- Joins the piston rod of a hand pump to the sleeve that the user lifts. Staff take it off by hand, with rod and piston, for cleaning. Datum: the sleeve's top face.
- Sleeve: 39 mm outside, threaded M35 × 1 inside, 11.5 mm deep.
- Rod: M16 × 1 from 11 to 2 mm below the datum, then a plain 16 mm shank. Its 21 mm head has its underside 8.5 mm up. Turning the rod corrects the volume; it must stop after one turn down, and a 16 × 1.5 O-ring must brake it.
- Cap: 45 mm across, landing at 12.3 mm, with a 40.3 mm plug. Its four springy tabs, 31.4 mm across, have a 0.55 mm groove 1.2 mm below the datum.
- A fixed ring comes within 13.3 mm below the datum.
- 30 N along the axis, either way; 20 N sideways.
- 121 °C steam; 20,000 a year.

Three things meet here, sleeve, rod and cap, so the part is a cup with a boss in its middle. It is injection moulded in autoclavable PP, with walls mostly 2 to 3 mm thick.

- **To the sleeve:** M35 × 1 over 11 mm, with a shoulder that lands on the sleeve's top. Above it the outside flares from 39 to 45 mm, which gives fingers an edge to lift by and a grip for unscrewing.
- **To the rod:** the boss is tapped M16 × 1 over its lower 7.5 mm. A turn moves the piston 1 mm. The boss ends at 7.5 mm, so the rod's head lands after exactly one turn.
- **Brake:** an 18.4 mm bore round the 16 mm shank leaves 1.2 mm for the 1.5 mm cord. That squeeze of a fifth is meant to hold the setting, which is to be tested.
- **To the cap:** a bead inside, 30.4 mm across, has a gentle ramp above and a steep one below, so the cap goes on more easily than it comes off.
- Four ribs at the boss hold the piece while the mould's core unscrews.

CAD program (CadQuery, mm):

```python
"""Piston seat. Origin on the seam. It screws into the sleeve and carries the piston rod."""

import cadquery as cq

PLAY = 0.15  # a side, between mouldings
FINE = 1  # pitch of the fine threads
SLEEVE_TOP_R = 19.5
TOP_R = 22.5
SEAT_H = 12.3
TOP_MOUTH_R, SEAT_SCREW, SEAT_SCREW_L = 20.3, 35, 11
BEAD_R = 15.2
BEAD_Z = -1.2
BEAD_DEPTH = 0.55
CAL_D = 16
CAL_LOW = -11
CAL_THREAD = 9
CAL_SHANK = 19.5
CAL_GLAND, CAL_LEDGE = 18.4, -1  # O-ring 16 x 1.5, squeezed by a fifth
CAL_BOSS = CAL_LOW + CAL_SHANK - FINE  # the head lands here after one turn
CAL_TAPPED = CAL_LOW + CAL_THREAD - 1.5 * FINE  # the seat's thread ends here, short of the plain shank


def spin(*points):
    """Revolves an (r, z) profile about the Z axis; a third figure rounds that corner."""
    corners = [p[:2] for p in points]
    profile = cq.Sketch().polygon(corners + corners[:1])
    for r, z, radius in (p for p in points if len(p) == 3):
        profile = profile.vertices(cq.selectors.NearestToPointSelector((r, z, 0))).fillet(radius).reset()
    return cq.Workplane("XZ").placeSketch(profile).revolve(360, (0, 0, 0), (0, 1, 0))


def bead(r):
    """Profile points, from above, of the bead that holds the top cap, or of its groove: a gentle ramp on, a steep one off."""
    return (r + BEAD_DEPTH, BEAD_Z + 1.4), (r, BEAD_Z + 0.4), (r, BEAD_Z), (r + BEAD_DEPTH, BEAD_Z - 0.4)


low, r, boss = -SEAT_SCREW_L, SEAT_SCREW / 2, CAL_D / 2 + 2.7
seat = spin(
    (CAL_D / 2, low), (r - 0.8, low), (r, low + 0.8), (r, 0), (SLEEVE_TOP_R, 0, 0.3), (SLEEVE_TOP_R + 0.2, 4, 9),
    (TOP_R - 0.1, 8.5, 4), (TOP_R, SEAT_H), (TOP_MOUTH_R, SEAT_H), (TOP_MOUTH_R - 0.1, 8.4), (r - 0.2, 4), *bead(BEAD_R),
    (r - 1.9, low + 2.2, 1), (boss + 0.2, low + 2.2, 1), (boss, CAL_BOSS), (CAL_GLAND / 2 + 0.3, CAL_BOSS), (CAL_GLAND / 2, 2),
    (CAL_GLAND / 2, CAL_LEDGE), (CAL_D / 2 + PLAY, CAL_LEDGE), (CAL_D / 2 + PLAY, CAL_TAPPED), (CAL_D / 2, CAL_TAPPED),
)

# ribs, which hold the piece while its core unscrews
ribs = (
    cq.Workplane("XY", origin=(0, 0, low + 1))
    .polarArray(boss - 0.5 + 3.6 / 2, 0, 360, 4)
    .rect(3.6, 1.3)
    .extrude(5, taper=1)
)

result = seat.union(ribs)
```
